The shell closes a toy gearbox and is also its building block. Origin: the output axis at the open rim; x runs along the motor, z out along the output.

Inside:
- Motor: 20.1 mm round, 15.1 over its flats (facing ±z), 25 long. Its axis is at y 18.7, z 8.1, its front at x 7.7. End bosses, 6.15 and 10 mm, locate it.
- Gear pins, 2 mm, held in the lid: at (13.8, 11.2) and (10.95, 2.35), ending at z 18.6. Gear tops: z 12.3 and 16.9.
- Output shaft: 6.2 mm, flange top at z 18.2.
- Lid: 39.2 x 37.6 mm, 1.3 thick, flush inside the rim, with a 25.2 x 15.4 mm window in which the motor's lower flat, at z 0.55, stands free. Its own notched ribs carry the motor's bosses from below.
- Lid screws, 2.2 x 9.5 mm tapping: (-14.5, -3.5), (16.1, -5.1), (15.6, 25.5). The lid's screw wells meet the shell at z 7; the heads bear at z 5.8.

Outside, blocks with 4.0 mm holes sit at z 19.7, over (0, 13), (±13, 13) and (±13, 0), and on the front, y -10, at x ±13, z 15.5. Above y 18.3 a block passes at z 17.

Two 1.2 mm wires leave at the back, at x -18.45, z 5.9 and 10.3; a tongue on the lid fills the space below them up to z 5. Output torque reaches 0.15 N m. 400,000 a year.

Everything drops in from the open side, so I make a box that one core can form, in ABS, with walls of 1.3 mm and 0.5° of draft. Only the two front studs need a slide.

The face at z 19.7 carries five studs. From y 17.5 the box steps down to 17.0 mm for the passing block. The wall there is 1.0 mm, which leaves 0.35 mm over the motor's flat. The step's upright wall, 2.7 mm high outside and 2.4 mm inside, has the same 0.5° on both faces; without it they would rub on the tool over their whole height as the shell leaves it.

The motor is located by its two end bosses, so nothing clamps its can: ribs notched for the bosses hold it, with 0.1 mm of play.

The pins are already tight in the lid. The shell only guides them, in 2.05 mm bores with a 0.4 mm lead-in, so that it goes on by hand. Those bosses end 0.2 mm above the gears. The output shaft runs in a 6.4 mm hole.

Three screw bosses have 1.75 mm pilots. A 1.4 mm slot in the back wall, open to the rim, lets the wires be laid in.

CAD program (CadQuery, mm):

```python
"""Motor shell. Open at z = 0; studs on its outer face and on its front."""

from math import copysign, radians, sqrt, tan
import cadquery as cq

PITCH = 6.5
STUD = 4.03  # 0.03 tight in a hole; a block maker holds both to 0.01
STUD_LAND, STUD_PILOT = 1.2, 3.96  # tight at its root only, a stud goes on and off with 13 to 22 N
STUD_HEIGHT = 2.7
LEAD_IN = 0.3
SEAT = 2.9  # straight length of a deep hole
DRAFT = 0.5
BOSS_DRAFT = 1.0
PLAY = 0.2  # beside every piece that turns
HUB = 6.2
BLOCK_LENGTH, BLOCK_WIDTH, BLOCK_FRONT = 42.0, 19.7, -10.0
BLOCK_BACK = 30.4
BLOCK_WALL = 1.3
STEP_AT, STEP_WIDTH, STEP_WALL = 17.5, 17.0, 1.0  # the back is thinner, to pass under a block
FRONT_STUD_Z = 15.5
CAN_LENGTH = 25.0
CAN_NOSE = 6.15
CAN_TAIL = 10.0
CAN_FACE, CAN_Y, CAN_Z = 7.7, 18.7, 8.1  # the can is 0.35 under the shell's ceiling
SADDLE_PLAY = 0.1
WORM_MODULE = 0.5
WORM_PITCH_DIAMETER = 5.0
WORM_MESH = 13.8
WORM_WHEEL_TEETH, FIRST_PINION_TEETH = 20, 11
SECOND_WHEEL_TEETH, SECOND_PINION_TEETH, OUTPUT_TEETH = 20, 10, 22
SECOND_MODULE, OUTPUT_MODULE = 0.6, 0.7  # with all play taken up, the contact ratios are still 1.14 and 1.10
FIRST_GEAR_Z = (6.9, 9.3, 12.3)  # underside, shoulder and top
SECOND_GEAR_Z = (9.5, 12.1, 16.9)
GEAR_PIN_LENGTH = 16.0
GEAR_PIN_Z = 2.6
PIN_GUIDE = 2.05
PIN_BOSS = 4.4
PIN_LEAD_IN = 0.4
PILOT = 1.75
BOSS = 4.4
BLOCK_SCREWS = [(-14.5, -3.5), (16.1, -5.1), (15.6, 25.5)]
BLOCK_BOSS_Z = 7.0
LEAD_SLOT_X = -18.45
LEAD_SLOT = 1.4
LEAD_SLOT_TO = 11.1


def row(count):
    """Places of a centred row of holes."""
    return [(k - (count - 1) / 2) * PITCH for k in range(count)]


def crossing(a, ra, b, rb):
    """The point at ra from a and rb from b that lies right of the line from a to b."""
    d = (b - a).Length
    along = (ra**2 - rb**2 + d**2) / (2 * d)
    way = (b - a).normalized()
    return a + way * along + cq.Vector(way.y, -way.x) * sqrt(ra**2 - along**2)


def taper(height):
    """What a round drafted face gains or loses over a height."""
    return height * tan(radians(BOSS_DRAFT))


def stud():
    return (
        cq.Workplane("XZ")
        .polyline([
            (0, 0), (STUD / 2, 0), (STUD / 2, STUD_LAND), (STUD_PILOT / 2, STUD_LAND + LEAD_IN), (STUD_PILOT / 2, STUD_HEIGHT - LEAD_IN),
            (STUD_PILOT / 2 - LEAD_IN, STUD_HEIGHT), (0, STUD_HEIGHT),
        ])
        .close()
        .revolve(360, (0, 0), (0, 1))
    )


def lead_in(diameter, mouth, way, size=LEAD_IN):
    """The chamfer at the mouth of a hole that runs from there along z, up (1) or down (-1)."""
    cone = cq.Solid.makeCone(diameter / 2 + size, diameter / 2 - size, 2 * size, cq.Vector(0, 0, mouth), cq.Vector(0, 0, way))
    return cq.Workplane(obj=cone)


def post(diameter, root, tip):
    """A drafted round boss along z, of that diameter at its tip."""
    height = abs(tip - root)
    way = cq.Vector(0, 0, copysign(1, tip - root))
    cone = cq.Solid.makeCone(diameter / 2 + taper(height), diameter / 2, height, cq.Vector(0, 0, root), way)
    return cq.Workplane(obj=cone)


def cored(diameter, mouth, floor, seat, lead=LEAD_IN):
    """A blind hole along z with a lead-in: straight at its seat, which is its mouth or its floor, and drafted beyond."""
    other = floor if seat == mouth else mouth
    knee = seat + copysign(SEAT, other - seat) if abs(other - seat) > 1.5 * SEAT else other
    hole = cq.Workplane("XY", origin=(0, 0, seat)).circle(diameter / 2).extrude(knee - seat)
    if knee != other:
        hole = hole.union(post(diameter - 2 * taper(abs(floor - knee)), knee, floor) if seat == mouth else post(diameter, mouth, knee))
    return hole.union(lead_in(diameter, mouth, copysign(1, floor - mouth), lead))


def rib(x0, x1, y0, y1, root, tip):
    """A drafted wall or block along z, of those sizes at its tip."""
    gain = 2 * abs(root - tip) * tan(radians(DRAFT))
    return (
        cq.Workplane("XY", origin=((x0 + x1) / 2, (y0 + y1) / 2, tip))
        .rect(x1 - x0, y1 - y0)
        .workplane(offset=root - tip)
        .rect(x1 - x0 + gain, y1 - y0 + gain)
        .loft(ruled=True)
    )


FIRST_AXIS = cq.Vector(WORM_MESH, CAN_Y - (WORM_PITCH_DIAMETER + WORM_MODULE * WORM_WHEEL_TEETH) / 2)
SECOND_AXIS = crossing(cq.Vector(0, 0), OUTPUT_MODULE * (SECOND_PINION_TEETH + OUTPUT_TEETH) / 2, FIRST_AXIS, SECOND_MODULE * (FIRST_PINION_TEETH + SECOND_WHEEL_TEETH) / 2)
CAN_END = CAN_FACE - CAN_LENGTH
SADDLES = [(CAN_FACE + 0.2, CAN_FACE + 1.2, CAN_NOSE), (CAN_END - 1.2, CAN_END - 0.2, CAN_TAIL)]  # from, to, and the boss that each holds


def saddle(x0, x1, boss, root, tip):
    """A rib, notched for the boss at one of the motor's ends."""
    notch = cq.Workplane("YZ", origin=((x0 + x1) / 2, CAN_Y, CAN_Z)).circle((boss + SADDLE_PLAY) / 2).extrude(1, both=True)
    return rib(x0, x1, CAN_Y - boss / 2 - 1, CAN_Y + boss / 2 + 1, root, tip).cut(notch)


def lead_slot():
    """The slot in the shell's back wall through which the two wires leave."""
    return rib(LEAD_SLOT_X - LEAD_SLOT / 2, LEAD_SLOT_X + LEAD_SLOT / 2, BLOCK_BACK - 1.5 * BLOCK_WALL, BLOCK_BACK + BLOCK_WALL, 0, LEAD_SLOT_TO)


ceiling, low_ceiling, pin_room = BLOCK_WIDTH - BLOCK_WALL, STEP_WIDTH - STEP_WALL, GEAR_PIN_Z + GEAR_PIN_LENGTH + PLAY
room = (
    cq.Workplane("XY", origin=(0, (BLOCK_FRONT + BLOCK_BACK) / 2, 0))
    .rect(BLOCK_LENGTH - 2 * BLOCK_WALL, BLOCK_BACK - BLOCK_FRONT - 2 * BLOCK_WALL)
    .extrude(ceiling, taper=DRAFT)
    # The step is cut with drafted blocks, inside and outside, so that its upright faces leave the tool freely
    .cut(rib(-BLOCK_LENGTH / 2, BLOCK_LENGTH / 2, STEP_AT - BLOCK_WALL, 2 * BLOCK_BACK, 2 * BLOCK_WIDTH, low_ceiling))
)
part = (
    cq.Workplane("XY", origin=(0, (BLOCK_FRONT + BLOCK_BACK) / 2, 0))
    .rect(BLOCK_LENGTH, BLOCK_BACK - BLOCK_FRONT)
    .extrude(BLOCK_WIDTH, taper=DRAFT)
    .cut(rib(-BLOCK_LENGTH / 2, BLOCK_LENGTH / 2, STEP_AT, 2 * BLOCK_BACK, 2 * BLOCK_WIDTH, STEP_WIDTH))
    .edges()
    .filter(lambda e: e.BoundingBox().zlen > STEP_WIDTH - 1)
    .chamfer(LEAD_IN)
    .cut(room)
)
for x0, x1, boss in SADDLES:
    part = part.union(saddle(x0, x1, boss, low_ceiling + 0.4, CAN_Z + 0.05))
    part = part.union(rib(x0, x1, CAN_Y - boss / 2 - 1, STEP_AT - BLOCK_WALL + 0.3, ceiling, low_ceiling - 1))
for x, y in BLOCK_SCREWS:
    root = ceiling if y < STEP_AT else low_ceiling
    part = part.union(post(BOSS, root, BLOCK_BOSS_Z).translate((x, y, 0)))
    part = part.cut(cored(PILOT, BLOCK_BOSS_Z, low_ceiling - 0.1, seat=BLOCK_BOSS_Z).translate((x, y, 0)))
for axis, gear_top in ((FIRST_AXIS, FIRST_GEAR_Z[2]), (SECOND_AXIS, SECOND_GEAR_Z[2])):
    part = part.union(post(PIN_BOSS, ceiling, gear_top + PLAY).translate(axis))
    part = part.cut(cored(PIN_GUIDE, gear_top + PLAY, pin_room, seat=pin_room, lead=PIN_LEAD_IN).translate(axis))
part = part.cut(cq.Workplane("XY", origin=(0, 0, BLOCK_WIDTH)).circle((HUB + PLAY) / 2).extrude(-BLOCK_WALL))
part = part.cut(lead_slot())
for x, y in [(x, 2 * PITCH) for x in row(5)[::2]] + [(x, 0) for x in row(5)[::4]]:
    part = part.union(stud().translate((x, y, BLOCK_WIDTH)))
for x in row(5)[::4]:
    part = part.union(stud().rotate((0, 0, 0), (1, 0, 0), 90).translate((x, BLOCK_FRONT + 0.2, FRONT_STUD_Z)))

result = part
```
